This is the part of a prosthetic arm that touches the wearer. It holds the forearm stump, keeps two electrodes on the skin and hangs the arm, under 1 kg, on the elbow. Each one follows a scan, and we need 200 a year.

Measure from the plane of six radial M3 screws that come through the outer socket, whose bore there is 86.6 mm. The bore narrows to 81.6 mm at 42 mm toward the wrist and 70.6 mm at 82 mm. Its centre shifts there by 2.5 mm and 5.9 mm, away from the elbow's crease. The screws enter flanged press-in nuts: body 4.2 mm, flange 8 x 1 mm.

The reference limb ends 102 mm toward the wrist. The electrodes sit 32 mm toward the wrist on opposite sides, 27 x 18 x 9.5 mm with a 31 x 22 x 1.5 mm flange on the skin side, and are bonded in with peelable silicone. The elbow's bony points are 76 mm across, 34 mm behind the screws. The wearer pushes the arm in unaided.

Every limb differs, so there is no tool to pay for: I print it in PA12 from the scan. The wall is 2 mm round most of the limb. It thickens at the brim so that the nuts' flanges sink below the surface that the limb touches.

To hang the arm, two wings reach behind the elbow's bony points and close to 65 mm. Each must spring (76 - 65) / 2 = 5.5 mm aside as the elbow enters. A continuous rim would be too stiff, so each wing is a tongue 24 mm wide and 52 mm long, freed by a slit with a rounded end. I estimate about 30 N to open one; that and its fatigue life need a test.

Each electrode has a window with 0.15 mm of room all round and a shoulder for its flange. The limb then presses the electrode into its seat. A raised frame stiffens the wall round the opening. Its elbow end also stands about 2.5 mm into the limb's room, where a square edge would scrape the skin each time the arm goes in. So a ramp about 8 mm long leads up to it from the wall, and stops about 3 mm short of the nearest nut pocket. The wrist end stands 0.8 mm proud and has a short ramp of the same slope, for when the arm comes off. On the skin side the nut pockets' edges have a radius of 0.5 mm, and the rim round each electrode's flange has a 45° bevel at least 0.5 mm wide; the electrode's silicone fills the groove that this leaves.

The part in CadQuery (millimetres):

```python
"""Inner socket. x points to the wrist, z to the side of the elbow's crease; the centre of the six screws is at x = -232, z = 7.1."""

import math
import cadquery as cq

PRINT_GAP = 0.3
SOCKET_END = -6
SOCKET = [(-268, 46, 7.6), (-232, 45.5, 7.1), (-190, 43, 4.6), (-150, 37.5, 1.2), (-110, 34, -1.5), (-70, 30, -1), (-35, 26, -0.5), (SOCKET_END, 24, 0)]  # x, radius, z
LINER = [  # x, z, half width and half height outside, and of the limb's room
    (-298, 8, 36.8, 43, 34, 40), (-285, 8, 35.3, 43, 32.5, 40), (-266, 7.6, 40.8, 43, 38, 40), (-250, 7.4, 42.2, 43.4, 38.5, 40), (-227, 6.9, 42.9, 42.9, 37, 39.5), (-212, 6.1, 35.7, 40.5, 33.3, 38.4),
    (-200, 5.3, 33.8, 39.5, 31.8, 37.5), (-180, 3.8, 31.5, 36.5, 29.5, 34.5), (-155, 1.6, 27, 30, 25, 28), (-138, 0.5, 20, 22, 18, 20), (-128, 0, 11, 12, 9, 10), (-125, 0, 4, 4, 2, 2)]
LINER_TRIM = [(-234, 70), (-240, 20, 5), (-292, 20, 11), (-292, -4, 11), (-240, -4, 2.9), (-240, -10, 2.9), (-255, -10, 5), (-267, -60)]  # x, z, radius: low at the elbow's crease, and slit under each wing
LINER_WALL = 2
LINER_EDGE_R = 0.6
LINER_SCREW_X = SOCKET[1][0]
LINER_SCREWS = 6
NUT_SEAT = 41
NUT_D = 4.2
NUT_FLANGE_D = 8
ELECTRODE_X, ELECTRODE_Y, ELECTRODE_Z, ELECTRODE_TILT, ELECTRODE_SIZE = -200, 30.6, 5.3, 5, (27, 18, 9.5)
ELECTRODE_LIP = 2
ELECTRODE_FLANGE = 1.5
ELECTRODE_FRAME = 4.5
ELECTRODE_RAMP = 5  # rises 1 in 2, and so far that it runs out in the wall
SKIN_EDGE = 0.5  # radius or bevel on the limb's side
UP_Y = cq.Location((0, 0, 0), (1, 0, 0), -90)


def polar(r, angle):
    return r * math.cos(math.radians(angle)), r * math.sin(math.radians(angle))


def even(rows, count):
    """Rows at even steps, on curves that pass through the given ones and never overshoot them."""
    steps = [math.hypot(b[0] - a[0], max(abs(v - u) for u, v in zip(a[1:], b[1:]))) for a, b in zip(rows, rows[1:])]
    rates = [[(v - u) / h for u, v in zip(a, b)] for a, b, h in zip(rows, rows[1:], steps)]
    slopes = [rates[0], *([2 * p * q / (p + q) if p * q > 0 else 0 for p, q in zip(a, b)] for a, b in zip(rates, rates[1:])), rates[-1]]
    out = []
    for i in range(count):
        s, k = i * sum(steps) / (count - 1), 0
        while k < len(steps) - 1 and s > steps[k]:
            s, k = s - steps[k], k + 1
        t, h = s / steps[k], steps[k]
        out.append([(1 + 2 * t) * (1 - t) ** 2 * a + t * (1 - t) ** 2 * h * p + t * t * (3 - 2 * t) * b + t * t * (t - 1) * h * q for a, b, p, q in zip(rows[k], rows[k + 1], slopes[k], slopes[k + 1])])
    return out


def oval_body(rows, sections):
    """A loft along x through ellipses (x, y0, y1, half height, z)."""
    rim = [polar(1, angle) for angle in range(0, 360, 20)]
    wires = []
    for x, y0, y1, half, z in even(rows, sections):
        points = [((y0 + y1 + (y1 - y0) * c) / 2, z + half * s) for c, s in rim]
        wires.append(cq.Workplane("YZ", origin=(x, 0, 0)).spline(points, periodic=True, parameters=list(range(len(rim) + 1)), makeWire=True).val())
    return cq.Workplane(obj=cq.Solid.makeLoft(wires))


BRIM_SCREWS = [cq.Location((LINER_SCREW_X, 0, SOCKET[1][2]), (1, 0, 0), k * 360 / LINER_SCREWS) * UP_Y for k in range(LINER_SCREWS)]  # z points outward
ELECTRODES = [cq.Location((ELECTRODE_X, 0, ELECTRODE_Z), (1, 0, 0), side) * cq.Location((0, ELECTRODE_Y, 0), (0, 0, 1), -ELECTRODE_TILT) * UP_Y for side in (0, 180)]

long, wide, thick = ELECTRODE_SIZE


def electrode_pad(margin, start, end, taper=0):
    """A rounded block round an electrode, from height start to end."""
    profile = cq.Sketch().rect(long + 2 * margin, wide + 2 * margin).vertices().fillet(3 + margin)
    return cq.Workplane("XY", origin=(0, 0, start)).placeSketch(profile).extrude(end - start, taper=taper).val()


outside = [(x, -half, half, high, z) for x, z, half, high, _, _ in LINER]
room = [(x - LINER_WALL * (half < 20), -half, half, high, z) for x, z, _, _, half, high in LINER]
frame_end = long / 2 + 2 * ELECTRODE_LIP

# leaves a flat round each electrode, with a ramp at either end
ramps = [(-frame_end - 2 * ELECTRODE_RAMP, ELECTRODE_RAMP), (-frame_end, 0), (frame_end, 0), (frame_end + 2 * ELECTRODE_RAMP, ELECTRODE_RAMP)]
flat = cq.Workplane("XZ").polyline(ramps).close().extrude(wide, both=True).val()
limb_room = oval_body(room, 30)
for place in ELECTRODES:
    limb_room = limb_room.cut(flat.moved(place))

corners = [(-320, 70), (-320, -60), *LINER_TRIM[::-1]]
trim = cq.Sketch().polygon([c[:2] for c in [*corners, corners[0]]])
for u, v, radius in (c for c in corners if len(c) == 3):
    trim = trim.reset().vertices(cq.selectors.NearestToPointSelector((u, v, 0))).fillet(radius)
trim = trim.reset()

liner = oval_body(outside, 30).cut(limb_room)
liner = liner.cut(cq.Workplane("XZ").placeSketch(trim).extrude(60, both=True))
skins = sorted(liner.faces().vals(), key=lambda face: face.Area())[-2:]
liner = liner.newObject([edge for skin in skins for edge in skin.Edges() if edge.BoundingBox().xmax < LINER_TRIM[0][0]]).fillet(LINER_EDGE_R)

# frame (from inside the wall), shoulder and window of each electrode
frame = electrode_pad(2 * ELECTRODE_LIP, 0.3, ELECTRODE_FRAME)
shoulder = electrode_pad(ELECTRODE_LIP + PRINT_GAP / 2, -5, ELECTRODE_FLANGE)
window = electrode_pad(PRINT_GAP / 2, 0, 2 * thick)
bevel = electrode_pad(ELECTRODE_LIP + PRINT_GAP / 2 + SKIN_EDGE + 3, -3, 1, taper=45)  # bevel round each flange
for place in ELECTRODES:
    liner = liner.union(frame.moved(place))
    for tool in (shoulder, window, bevel):
        liner = liner.cut(tool.moved(place))

for place in BRIM_SCREWS:
    for d, reach in ((NUT_D, 50), (NUT_FLANGE_D + PRINT_GAP, NUT_SEAT)):
        liner = liner.cut(cq.Workplane("XY", origin=(0, 0, 20)).circle(d / 2).extrude(reach - 20).val().moved(place))
limb_skin, beside = sorted(liner.faces().vals(), key=lambda face: face.Area())[-2], NUT_FLANGE_D / 2 + 1
pocket_edges = [edge for edge in limb_skin.Edges() if edge.BoundingBox().xmin > LINER_SCREW_X - beside and edge.BoundingBox().xmax < LINER_SCREW_X + beside]
liner = liner.newObject(pocket_edges).fillet(SKIN_EDGE)  # nut pockets

result = liner
```
